A small motor tilts a camera through this piece, which drives a bronze wheel of module 0.5 with 20 teeth, cut for a right-handed single start at 9 mm centres, and must not let the wheel drive it back when power is off. Measured along its axis from the wheel's centre, a 5 × 11 × 5 mm bearing lies from 7.5 to 12.5 mm toward the motor and a 3 × 7 × 3 mm one from 5 to 8 mm on the other side; the motor's 3 mm shaft reaches in to 10.5 mm and is held by an M2 set screw at 14.4 mm, in a collar of 5 mm bore. It turns at up to 10,500 rpm in grease with 6.5 N on a tooth, 11 N at the peak, goes in from the motor's side through a 9.6 mm passage, and 30 are needed each year.

The wheel's pitch diameter is 10 mm, so 9 mm centres leave 8 mm for the worm. One start then has a lead angle of atan(0.5/8) = 3.6 degrees, which locks once friction exceeds about 0.06.

The flanks slide at π × 8 mm × 10,500/min = 4.4 m/s. I therefore make it in 16MnCr5, case-hardened and polished, against the softer bronze. The journals are left with stock and ground after hardening.

The thread is 9 mm across, so it passes the 9.6 mm hole, and 8 mm long, about five turns. The necks on both sides are thinner than its 6.75 mm root, so the threading tool runs out freely. A 6.6 mm shoulder touches only the larger bearing's inner ring. The 5 mm tail is reamed to 3 mm for the motor's shaft, 6 mm deep, and a 2.1 mm cross hole lets the set screw through.

The model, in build123d:

```python
"""Worm. Single start, right-handed, with a lead angle of 3.6 degrees; it runs in grease, and the motor's shaft goes into its tail.
Built along z from the end of its tail, which lies 16 mm from the wheel's centre on the motor's side; the wheel lies toward -y. The stations below count from the wheel's centre, negative toward the motor."""

import math
from typing import NamedTuple
from build123d import *

SLIP = 0.03
PITCH = {1.6: 0.35, 2: 0.4, 2.5: 0.45, 3: 0.5, 4: 0.7, 5: 0.8, 6.35: 1.27, 8: 0.5, 9.525: 1.5875}  # of the tapped holes
RAMP = (0.45, 1.25)  # the 20 degree lead-in that a seal passes: across and along
MODULE = 0.5
WORM_PITCH_D = 8
PRESSURE_ANGLE = 20
BACKLASH = 0.02
WORM_L = 8
LEAD = math.pi * MODULE
NOSE_BEARING = (3, 7, 3)
NOSE_BEARING_X = 5
THRUST_BEARING, THRUST_BEARING_X = (5, 11, 5), -12.5  # 685
WORM_TAIL = -16
COLLAR_SCREW_X = -14.4
INNER_RING_LAND = 6.6
TILT_MOTOR_SHAFT = 3
UP = (Align.CENTER, Align.CENTER, Align.MIN)


def polar(radius, angle):
    return radius * math.cos(math.radians(angle)), radius * math.sin(math.radians(angle))


def rod(d, z0, z1, at=(0, 0), mode=Mode.ADD):
    with Locations((*at, z0)):
        Cylinder(d / 2, z1 - z0, align=UP, mode=mode)


class Step(NamedTuple):
    """One diameter of a turned piece, up to a station. A groove has square edges, unless broken chamfers them; a pitch makes it a thread; ramp leads it in at its start (-1) or its end (1)."""
    d: float
    to: float
    groove: bool = False
    pitch: float = 0
    ramp: int = 0
    broken: bool = False


class Turned(NamedTuple):
    """A turned piece: its steps from the station that is its z = 0, and the lead-in chamfer on its edges."""
    start: float
    outside: list
    inside: list = []
    edge: float = 0.3

    @property
    def length(self):
        return self.outside[-1].to - self.start

    def contour(self, inner=False):
        """The outside or the bore as (radius, z), with chamfers."""
        steps, metal, points, z0 = (self.inside or [Step(0, self.outside[-1].to)]) if inner else self.outside, 1 if inner else -1, [], 0
        for k, step in enumerate(steps):
            r, z1 = step.d / 2, step.to - self.start
            for z, way, other in ((z0, 1, steps[k - 1] if k else None), (z1, -1, steps[k + 1] if k + 1 < len(steps) else None)):
                drop = (other.d / 2 - r) * metal if other else 9
                size = 0 if r == 0 or drop < 0.15 or other and other.groove and not other.broken else min(round(0.6 * step.pitch, 1) or self.edge, drop, (z1 - z0) / 3)
                across, along = RAMP if step.ramp == -way else (size, size)
                for point in ([(r + metal * across, z), (r, z + way * along)][::way] if size else [(r, z)]):
                    if not points or math.dist(points[-1], point) > 1e-6:
                        points.append(point)
            z0 = z1
        return points

    def revolve(self):
        bore = self.contour(True)
        with BuildSketch(Plane.XZ) as section:
            Polygon(*self.contour(), *[p for k, p in enumerate(bore) if p[0] or 0 < k < len(bore) - 1 or not bore[1 if k == 0 else -2][0]][::-1], align=None)
        revolve(section.sketch, Axis.Z)

    def axial(self, station, pcd, angles, way):
        return [((*polar(pcd / 2, a), station - self.start), (0, 0, way)) for a in angles]

    def radial(self, station, d, angles):
        return [((*polar(d / 2, a), station - self.start), (*polar(-1, a), 0)) for a in angles]


class Holes(NamedTuple):
    """Like holes: (mouth, direction) of each; kind is drill, flat (a flat bottom), tap or ream; sink is a 90 degree countersink's diameter."""
    places: list
    d: float
    depth: float
    kind: str = "drill"
    sink: float = 0

    @property
    def pilot(self):
        """Diameter and depth of the drill."""
        return {"tap": (self.d - PITCH.get(self.d, 0), self.depth + 3 * PITCH.get(self.d, 0)), "ream": (self.d - 0.2, self.depth + 0.6)}.get(self.kind, (self.d, self.depth))


def drill(*groups):
    for holes in groups:
        d, depth = holes.pilot
        with BuildPart(mode=Mode.PRIVATE) as hole:
            rod(holes.d, -0.01, holes.depth)
            if depth > holes.depth:
                rod(d, 0, depth)
            if holes.kind != "flat":
                with Locations((0, 0, depth)):
                    Cone(d / 2, 0, 0.3 * d, align=UP)
            if holes.sink:
                Cone(holes.sink / 2, 0, holes.sink / 2, align=UP)
        with Locations(*[Plane(at, z_dir=along) for at, along in holes.places]):
            add(hole.part, mode=Mode.SUBTRACT)


WORM_D, WORM_ROOT = WORM_PITCH_D + 2 * MODULE, WORM_PITCH_D - 2.5 * MODULE
THRUST_SHOULDER = THRUST_BEARING_X + THRUST_BEARING[2]
WORM = Turned(WORM_TAIL, [Step(THRUST_BEARING[0] - SLIP, THRUST_BEARING_X), Step(THRUST_BEARING[0], THRUST_SHOULDER), Step(INNER_RING_LAND, THRUST_SHOULDER + 1), Step(WORM_ROOT - 0.45, -WORM_L / 2, groove=True),
                          Step(WORM_D, WORM_L / 2), Step(NOSE_BEARING[0] + 1.2, NOSE_BEARING_X), Step(NOSE_BEARING[0] - 0.02, NOSE_BEARING_X + NOSE_BEARING[2])], edge=0.2)
WORM_BORE = Holes([((0, 0, 0), (0, 0, 1))], TILT_MOTOR_SHAFT, 6, "ream")
GROOVE_AT = -WORM_TAIL - 0.75 * LEAD  # where the groove crosses +x; three quarters of a turn on, at -y, it faces a tooth at the wheel's centre
WORM_CROSS = Holes(WORM.radial(COLLAR_SCREW_X, THRUST_BEARING[0], [90]), 2.1, 2)


def worm_gap(d):
    """The width of the worm's groove at a diameter."""
    return LEAD / 2 + BACKLASH + (d - WORM_PITCH_D) * math.tan(math.radians(PRESSURE_ANGLE))


with BuildPart() as groove:
    with BuildSketch(Plane.XZ):
        Polygon(*[(d / 2, way * worm_gap(d) / 2) for d, way in ((WORM_ROOT, -1), (WORM_D + 0.2, -1), (WORM_D + 0.2, 1), (WORM_ROOT, 1))], align=None)
    sweep(path=Edge.make_helix(LEAD, LEAD, WORM_PITCH_D / 2), is_frenet=True)
with BuildPart() as worm:
    WORM.revolve()
    for turn in range(7):
        add(Pos(0, 0, GROOVE_AT + (turn - 3) * LEAD) * groove.part, mode=Mode.SUBTRACT)
    drill(WORM_BORE, WORM_CROSS)

result = worm.part
```
